- Ties a front leg to a rear leg at one end of a machine stand, so that the stand does not rack from front to rear.
- Both legs are 50 mm square steel tube with a 2.5 mm wall. Their facing sides are 330 mm apart and parallel.
- Two rails serve each end of the stand, centred 115 and 530 mm above the floor.
- Worst load: someone leans on the machine with 200 N at bed height. Half goes to each end frame, and about 16 N m reaches each end of the lower rail.
- The joined frame later passes through an oven at about 200 °C.
- Indoors, among plastic and aluminium swarf.
- 100 a year.

Strength hardly matters here. A 50 x 50 x 2.5 mm tube has a section modulus of about 7,000 mm³, so 16 N m gives only 2.3 MPa. A much smaller tube would do, but I stay with the legs' section: it comes off the same stock, and its end covers the leg's full width, which gives a long weld and a stiff corner.

The rail is S235, sawn square to 330 mm, with no end machining. It is welded all round to both legs, and that seals it. Air heated by the last weld, and again in the oven, would blow through the seam, so one wall has a 3.5 mm vent hole at mid-length. Powder coating covers the rail with the rest of the frame.

The model, in OpenSCAD:

```openscad
// Side rail.
//
// z runs along the rail from the front leg to the rear leg, and y points up in
// the stand, so the vent faces the floor. The origin is the middle of the front end.

$fn = 96;

tube = 50;
tube_wall = 2.5;
tube_r = 4;
stand_d = 430;
vent = 3.5;  // lets the air out of a tube that welding closes

module rounded_square(w, d, r) {
    offset(r = r)
        square([w - 2 * r, d - 2 * r], center = true);
}

module square_tube(length, w = tube, d = tube, wall = tube_wall, r = tube_r) {
    linear_extrude(length)
        difference() {
            rounded_square(w, d, r);
            rounded_square(w - 2 * wall, d - 2 * wall, r - wall);
        }
}

difference() {
    square_tube(stand_d - 2 * tube);

    translate([0, 0, stand_d / 2 - tube])
        rotate([90, 0, 0])
            cylinder(d = vent, h = tube);
}
```
